Two halves, split on the plane of the shafts, house both wheel drives of a toy; 400,000 halves a year. Datum: x from the centre, z from the ground, y from the split, mm.
- Wheel axles, Ø2: z 15, x 1.4 to 40.4 each side. Their inner ends need a thrust face.
- Gear shafts, Ø2 × 26, centred: z 25.5 and 35.5, with gears up to Ø15.7. The largest gear, Ø16.7, sits on each wheel axle at x 2 to 4.5. All gears lie between x 1.4 and 11.2 on each side.
- Two motors: z 45.5, Ø20.1, 15.1 across flats, from x 13.2 outward for 25; boss Ø6.1, terminals 3 long at the outer ends.
- Tyres Ø30, inner faces at x 34.5.
- The case drops onto a floor at z 3.6, between stops at x ±32.5 and ribs at y ±10.45. A lid holds it down over the motors at z 57.4.

Each wheel carries 2.5 N and can stall at 0.055 N m. Screws are 2.3 mm.

Both drives are the same, so the case can be too. Turned half a revolution about the vertical, one half closes on the other. A screw boss at x 23 meets a clearance hole at x −23, and one ABS mould makes all 400,000.

Every shaft lies in half-bores on the split, so the whole train is laid in and shut. A central rib, 2.4 mm thick at its root, supports the gear shafts in their middle and takes the thrust of both axles.

Each axle runs in two walls, centred at x 12.9 and 31.2. Under the wheel's load the outer one carries 2.5 × 24.6 / 18.3 = 3.4 N. At stall the inner one carries more: the teeth push the axle's gear, of 8 mm pitch radius, with 0.055 / 0.008 / cos 20° = 7.3 N at x 3.25, which puts 7.3 × 27.95 / 18.3 = 11 N on that wall. Over its 2 × 3 mm this is 1.9 N/mm², which a plain bore in ABS bears easily.

Below, the case is 64.8 mm wide, to fit between the tyres. Above z 33.8 it widens to 80 mm over them for the motors, and clears the tyres by 3.8 mm. Ribs hold the motors' flats with 0.05 mm of play, which stops the cans from turning.

CAD program (FreeCAD, mm):

```python
"""Wheel case. One of two equal halves: the parting is y = 0, x runs from the toy's centre and z from the ground."""

import math
import FreeCAD as App
import Part
from FreeCAD import Vector

WALL = 1.6
DRAFT = 0.6  # least draft, degrees
SHUT_OFF = 4  # lean of the windows, notches and steps at which a mould's halves shut on each other
CORNER = WALL / 2
BOSS, PILOT, CLEAR = 4.6, 1.8, 2.5  # boss, pilot hole and clearance hole for a 2.3 mm thread-forming screw
WELL, WELL_BOSS = 5.2, 7.8  # counterbore for its head, and the boss round that
FLOOR = 2  # ground clearance
MODULE = 0.5
PINION_Z, STEP_Z, AXLE_Z = 10, 30, 32
WHEEL = (61, 15)
SECOND = (WHEEL[0], WHEEL[1] + MODULE * (PINION_Z + AXLE_Z) / 2)
FIRST = (WHEEL[0], SECOND[1] + MODULE * (PINION_Z + STEP_Z) / 2)
WHEEL_MOTOR = (WHEEL[0], FIRST[1] + MODULE * (PINION_Z + STEP_Z) / 2)
SHAFT = 2
SHAFT_RUN = 2.12
WHEEL_MOTOR_X = 13.2
WHEEL_CASE_X, WHEEL_CASE_DEPTH, WHEEL_CASE_TOP, WHEEL_CASE_SCREW = 32.4, 10.4, 57.4, (23, 26)
MOTOR_D = 20.1
MOTOR_FLATS = 15.1
MOTOR_L = 25
MOTOR_BOSS = 6.1


def bar(x0, x1, z0, z1, start, end, taper=DRAFT):
    """A block along y from start to end; its sides lean in by taper degrees."""
    lean = abs(end - start) * math.tan(math.radians(taper))
    low, high = (x0, x1, z0, z1), (x0 + lean, x1 - lean, z0 + lean, z1 - lean)
    if end < start:
        start, end, low, high = end, start, high, low
    return Part.makeWedge(low[0], start, low[2], high[2], high[0], low[1], end, low[3], high[3], high[1])


def post(axis, at, diameter, start, end, taper=DRAFT):
    """A round post along x, placed by (y, z), or along y, placed by (x, z)."""
    way = 1 if end > start else -1
    if axis == "x":
        base, direction = Vector(start, at[0], at[1]), Vector(way, 0, 0)
    else:
        base, direction = Vector(at[0], start, at[1]), Vector(0, way, 0)
    length = abs(end - start)
    if not taper:
        return Part.makeCylinder(diameter / 2, length, base, direction)
    return Part.makeCone(diameter / 2, diameter / 2 - length * math.tan(math.radians(taper)), length, base, direction)


def hole(axis, at, diameter, start, end):
    return post(axis, at, diameter, start, end, 0)


def pilot(axis, at, mouth, floor):
    """The drafted hole for a thread-forming screw."""
    return post(axis, at, PILOT + 0.06, mouth, floor)


def pair(*solids):
    """Each solid with its mirror image across x = 0."""
    return [copy for solid in solids for copy in (solid, solid.mirror(Vector(0, 0, 0), Vector(1, 0, 0)))]


MOTOR_SHELF, MOTOR_END = WHEEL_MOTOR[1] - MOTOR_D / 2 - 0.1, WHEEL_MOTOR_X + MOTOR_L + 0.2


def tab_notches():
    """Open notches in the ends of the wheel case, for the motors' terminals."""
    return pair(bar(MOTOR_END - 1, MOTOR_END + 3, MOTOR_SHELF + 1.5, MOTOR_SHELF + MOTOR_D - 1.3, 0, 3.3, SHUT_OFF))


depth, wall_x, shelf = WHEEL_CASE_DEPTH, WHEEL_MOTOR_X - 1.8, MOTOR_SHELF
end, room, (sx, sz) = MOTOR_END, WHEEL_CASE_DEPTH - 1.5, WHEEL_CASE_SCREW
pocket_x, motor_top = WHEEL_CASE_X - 2.4, shelf + MOTOR_D + 0.2

# The gear case below, the motor case across its top, and the gap between the motors
case = bar(-WHEEL_CASE_X, WHEEL_CASE_X, FLOOR + WALL, shelf, 0, depth)
case = case.fuse(bar(-end - WALL, end + WALL, shelf - WALL, WHEEL_CASE_TOP, 0, depth))
case = case.cut(bar(-wall_x, wall_x, 51, WHEEL_CASE_TOP + 1, 0, depth, -DRAFT)).removeSplitter()

# Pockets for the gears and the motors
case = case.cut([
    bar(-wall_x, wall_x, 5.2, 49.4, 0, room),
    *pair(bar(wall_x + 3, pocket_x, 5.2, shelf - WALL, 0, room), bar(WHEEL_MOTOR_X, end, shelf, motor_top, 0, room)),
])

# Middle rib and screw bosses
case = case.fuse([
    bar(-1.2, 1.2, 5, 39, room + 0.5, 0),
    post("y", (sx, sz), BOSS, room + 0.5, 0),
    post("y", (-sx, sz), WELL_BOSS, room + 0.5, 0),
]).removeSplitter()

# Inside corners that run along y, as (x, z) on the +x side
inside_corners = [
    (1.2, 5.2), (wall_x, 5.2), (wall_x, 49.4),
    (wall_x + 3, 5.2), (pocket_x, 5.2), (wall_x + 3, shelf - WALL), (pocket_x, shelf - WALL),
    (WHEEL_MOTOR_X, shelf), (end, shelf), (WHEEL_MOTOR_X, motor_top), (end, motor_top),
    (WHEEL_CASE_X, shelf - WALL), (wall_x, 51),
]


def is_inside_corner(edge):
    """True for the edges round the pockets' floors and for the inside corners along y."""
    c = edge.CenterOfMass
    if abs(c.y - room) < 0.01:
        return True
    return 1 < c.y < 8 and any(math.hypot(abs(c.x) - x, c.z - z) < 0.3 for x, z in inside_corners)


case = case.makeFillet(CORNER, [e for e in case.Edges if is_inside_corner(e)])

# Ribs under the motors' flats
case = case.fuse(pair(*[
    bar(x, x + 1.2, shelf - 0.5, shelf + MOTOR_D + 0.7, room + 0.5, MOTOR_FLATS / 2 + 0.05) for x in (17, 29)
])).removeSplitter()

# Notches, screw holes, shafts and motor bosses
case = case.cut([
    *tab_notches(),
    pilot("y", (sx, sz), 0, 8),
    post("y", (-sx, sz), WELL, 2, depth, -DRAFT),
    hole("y", (-sx, sz), CLEAR, 0, 3),
    *[hole("x", (0, z), SHAFT + 0.04, -13.2, 13.2) for z in (FIRST[1], SECOND[1])],
    hole("x", (0, WHEEL_MOTOR[1]), MOTOR_BOSS + 0.1, -14, 14),
    *pair(hole("x", (0, WHEEL[1]), SHAFT_RUN, 5, 40)),
]).removeSplitter()

result = case
Part.show(result)
```
